- Last gear of a micro servo: turns the horn and the position sensor together. z = 0 is 0.05 mm above the gear that backs it.
- Driver: 7 teeth, module 0.4, 20 degrees, shift +0.45, tip 3.87 mm, 6.0 mm away, z = -0.25 to 4.55; ratio 22:7.
- Sensor shaft: 1.4 mm, tip z = 4.15, the top 2 mm flatted 0.45 from the axis. No lost motion, no end load.
- Cover: 5.0 bore from z = 4.65 to 6.35, in a boss 6.1 across. Two stops from z = 4.65 to a ceiling at 5.45, radius 3.05 to 4.96, faces 110 degrees either side of the line pointing away from the driver.
- Travel: 95 degrees each way from neutral.
- Horn: class spline, 20 teeth, 4.8 across, up to z = 9.75; its 2 mm thread-forming screw reaches z = 5.65.
- 0.147 N m at stall, 45 N push from above.
- Mass matters. 500,000 a year.

Wheel, stop, bearing and spline share one axis, so one acetal moulding joins them with no play between. The teeth carry 0.147 / 0.00455 = 32 N, and a 4.4 mm face keeps the root near 61 MPa against a yield of about 65.

The journal is 4.92. A 6.1 collar under it lands on the bearing before the wheel can reach the stops. The lug is 30 degrees wide and points away from the driver at neutral, so 95 degrees of travel never brings it into the mesh.

The bore slides on the sensor's shaft and grips only the last 1 mm of the flatted tip, by 0.06. It ends 0.3 above the tip, so a push goes from the hub into the gear below.

Three pockets, 3 mm deep, core the wheel and leave a rim of 1.1 under the teeth. The spokes between them carry the gates. The screw's 1.6 pilot stops 0.7 above the shaft's bore.

CAD program (build123d, mm):

```python
"""Output gear. Wheel, stop lug, thrust collar, journal and spline in one; z = 0 is its underside"""

import math
from build123d import *

EDGE_R = 0.2
HIGH_SEAM = 15.5
TURRET_TOP = 26.5
CEILING = TURRET_TOP - 0.9  # inside the turret
LEAD_IN = 0.15
INSIDE_R = 0.3
STAGES = [
    (0.3, 7, 31, 0.7, 20, 5.7),
    (0.25, 9, 40, 1.0, 25, 6),
    (0.35, 8, 26, 2.0, 25, 6),
    (0.4, 7, 22, 4.4, 20, 6),
]
TOOTH_FORMS = [
    ((0.5, 2.91, 1.64), (-0.85, 9.5, 8.22)),  # the first gear's wheel and pinion are moulded small: the nylon swells into both meshes
    ((0.35, 2.87, 1.83), (-0.93, 10.06, 9.02)),
    ((0.55, 3.77, 2.32), (-0.4, 9.6, 8.15)),
    ((0.45, 3.87, 2.2), (0.11, 9.7, 8.04)),
]
THINNING = 0.025  # of each tooth, in modules; the axles' play adds the rest of the backlash
DECK_GAP, WHEEL_GAP = 0.2, 0.25  # under the first wheel, and between two wheels
WHEEL_Z = [HIGH_SEAM + DECK_GAP + sum(stage[3] + WHEEL_GAP for stage in STAGES[:k]) for k in range(4)]  # undersides of the four wheels
END_FLOAT = 0.1
POT_SHAFT_D = 1.4
RUNNING_PLAY = 0.04
GATE_R, GATE_D, WELL_D, WELL_DEEP, STUB_H = 2.25, 0.5, 1.3, 0.3, 0.1  # each gear's three pin gates tear off in wells, below its face
TURRET_BORE, COLLAR_D, COLLAR_H = 5, 6.1, 0.15  # the collar lands under the turret's bearing with the teeth still its height clear of the stops
JOURNAL_D = TURRET_BORE - 2 * RUNNING_PLAY  # both faces are moulded
SPLINE_D, SPLINE_ROOT, SPLINE_TEETH = 4.8, 4.4, 20  # 9 g class spline, 4.8 x 20 teeth
SPLINE_Z, SPLINE_TOP = 26.8, 29.9
DISH_D, DISH_HUB, DISH_DEEP = 5.8, 3.2, 3
KEY_GRIP, KEY_L, SHAFT_AIR = 0.06, 1, 0.3  # it slides on the potentiometer's shaft, grips only its flatted tip, and never bottoms on it
HORN_PILOT, HORN_PILOT_DEEP = 1.6, 4.6
LUG_INNER, LUG_R, LUG_ANGLE, LUG_TOP = 3.2, 4.85, 30, CEILING - 2 * END_FLOAT  # the lug stands where no tooth ever meshes
POT_SHAFT_TOP, POT_FLAT, POT_FLAT_L = 24.3, 0.45, 2  # the flat's distance from the axis, and its length
UP = (Align.CENTER, Align.CENTER, Align.MIN)
DOWN = (Align.CENTER, Align.CENTER, Align.MAX)


def level(z):
    return Plane.XY.offset(z)


def polar(radius, degrees):
    return radius * math.cos(math.radians(degrees)), radius * math.sin(math.radians(degrees))


def edges_at(builder, z):
    return builder.edges().filter_by(lambda e: abs(e.bounding_box().min.Z - z) + abs(e.bounding_box().max.Z - z) < 1e-3)


def rim(builder, d, z):
    """The round edges of diameter d at height z."""
    return edges_at(builder, z).filter_by(GeomType.CIRCLE).filter_by(lambda e: abs(2 * e.radius - d) < 0.01)


def gear_outline(stage, pinion, z=0):
    """The pinion or the wheel of that stage: involute teeth with full round roots; one tooth lies on +x."""
    module, teeth = STAGES[stage][0], STAGES[stage][1 if pinion else 2]
    shift, tip_d, root_d = TOOTH_FORMS[stage][0 if pinion else 1]
    angle, pitch = math.radians(STAGES[stage][4]), 360 / teeth
    base, tip, root = module * teeth / 2 * math.cos(angle), tip_d / 2, root_d / 2

    def roll(radius):
        return math.acos(base / max(radius, base))

    def half_tooth(radius):
        at_pitch = (math.pi / 2 + 2 * shift * math.tan(angle) - THINNING) / teeth
        return math.degrees(at_pitch + math.tan(angle) - angle - math.tan(roll(radius)) + roll(radius))

    def floor(radius):
        """How deep an arc reaches that touches both flanks of a gap at that radius."""
        half_gap = math.radians(pitch / 2 - half_tooth(radius))
        return radius * (math.cos(roll(radius)) - math.sin(half_gap)) / math.cos(roll(radius) + half_gap)

    foot = min((root + module * k / 200 for k in range(200)), key=lambda radius: abs(floor(radius) - root))
    radii = [foot + (tip - foot) * k / 6 for k in range(7)]
    with BuildSketch(level(z)) as outline:
        with BuildLine():
            for middle in (k * pitch for k in range(teeth)):
                rising = [polar(r, middle - half_tooth(r)) for r in radii]
                falling = [polar(r, middle + half_tooth(r)) for r in reversed(radii)]
                Spline(rising)
                ThreePointArc(rising[-1], polar(tip, middle), falling[0])
                Spline(falling)
                ThreePointArc(falling[-1], polar(root, middle + pitch / 2), polar(foot, middle + pitch - half_tooth(foot)))
        make_face()
    return outline.sketch


def spline_outline(z, play=0):
    pitch = 360 / SPLINE_TEETH
    tooth = [(SPLINE_ROOT, -0.38), (SPLINE_D, -0.12), (SPLINE_D, 0.12), (SPLINE_ROOT, 0.38)]
    with BuildSketch(level(z)) as outline:
        Polygon(*[polar(d / 2 + play, (k + share) * pitch) for k in range(SPLINE_TEETH) for d, share in tooth], align=None)
    return outline.sketch


def sector(inner, outer, start, end, z, x=0):
    with BuildSketch(level(z)) as outline:
        with BuildLine(Location((x, 0))):
            CenterArc((0, 0), outer, start, end - start)
            CenterArc((0, 0), inner, start, end - start)
            Line(polar(inner, start), polar(outer, start))
            Line(polar(inner, end), polar(outer, end))
        make_face()
    return outline.sketch


def gate_wells():
    """The room of the three wells in a gear's underside, each round the stub of a pin gate"""
    with BuildPart() as wells:
        with PolarLocations(GATE_R, 3):
            Cone(WELL_D / 2, WELL_D / 2 - WELL_DEEP / 2, WELL_DEEP, align=UP)
        with Locations((0, 0, WELL_DEEP)):
            with PolarLocations(GATE_R, 3):
                Cone(GATE_D / 2, GATE_D / 2 + STUB_H / 4, STUB_H, align=DOWN, mode=Mode.SUBTRACT)
    return wells.part


width, base = STAGES[3][3], WHEEL_Z[3]
bore, key = POT_SHAFT_TOP + SHAFT_AIR - base, KEY_L + SHAFT_AIR
with BuildPart() as gear:
    with Locations((0, 0, width)):
        Cylinder(COLLAR_D / 2, COLLAR_H, align=UP)
        Cylinder(JOURNAL_D / 2, SPLINE_Z - base - width, align=UP)
    extrude(spline_outline(SPLINE_Z - base), SPLINE_TOP - SPLINE_Z)
    with BuildSketch(Plane.XZ):
        with Locations((SPLINE_D / 2, SPLINE_TOP - base)):
            Polygon((EDGE_R, -2.5 * EDGE_R), (EDGE_R, 0), (-1.5 * EDGE_R, 0), align=None)
    revolve(axis=Axis.Z, mode=Mode.SUBTRACT)
    extrude(gear_outline(3, False), width)
    extrude(sector(LUG_INNER, LUG_R, -LUG_ANGLE / 2, LUG_ANGLE / 2, 0), LUG_TOP - base, dir=(0, 0, 1))

    # Three pockets core the wheel out; the spokes between them brace the hub and carry the gates
    with BuildSketch() as dish:
        Circle(DISH_D / 2)
        Circle(DISH_HUB / 2, mode=Mode.SUBTRACT)
        with PolarLocations(GATE_R, 3):
            Circle(WELL_D / 2 + EDGE_R, mode=Mode.SUBTRACT)
        fillet(dish.vertices(), INSIDE_R)
    extrude(amount=DISH_DEEP, mode=Mode.SUBTRACT)
    fillet(edges_at(gear, DISH_DEEP), EDGE_R)
    add(gate_wells(), mode=Mode.SUBTRACT)

    # Bore for the potentiometer shaft, round where the shaft is bent most and flatted beyond; the horn screw's pilot
    Cylinder(POT_SHAFT_D / 2, bore - key, align=UP, mode=Mode.SUBTRACT)
    Cylinder((POT_SHAFT_D - KEY_GRIP) / 2, bore, align=UP, mode=Mode.SUBTRACT)
    with BuildSketch(Plane.XZ):
        with Locations((POT_FLAT - KEY_GRIP / 2, bore)):
            Polygon((0, 0), (0, -key), (2 * LEAD_IN, -POT_FLAT_L), (POT_SHAFT_D / 2, -POT_FLAT_L), (POT_SHAFT_D / 2, 0), align=None)
    extrude(amount=POT_SHAFT_D / 2, both=True)
    chamfer(rim(gear, POT_SHAFT_D, 0), LEAD_IN)
    with Locations((0, 0, SPLINE_TOP - base)):
        Cylinder(HORN_PILOT / 2, HORN_PILOT_DEEP, align=DOWN, mode=Mode.SUBTRACT)
    chamfer(rim(gear, HORN_PILOT, SPLINE_TOP - base), EDGE_R)

result = gear.part
```
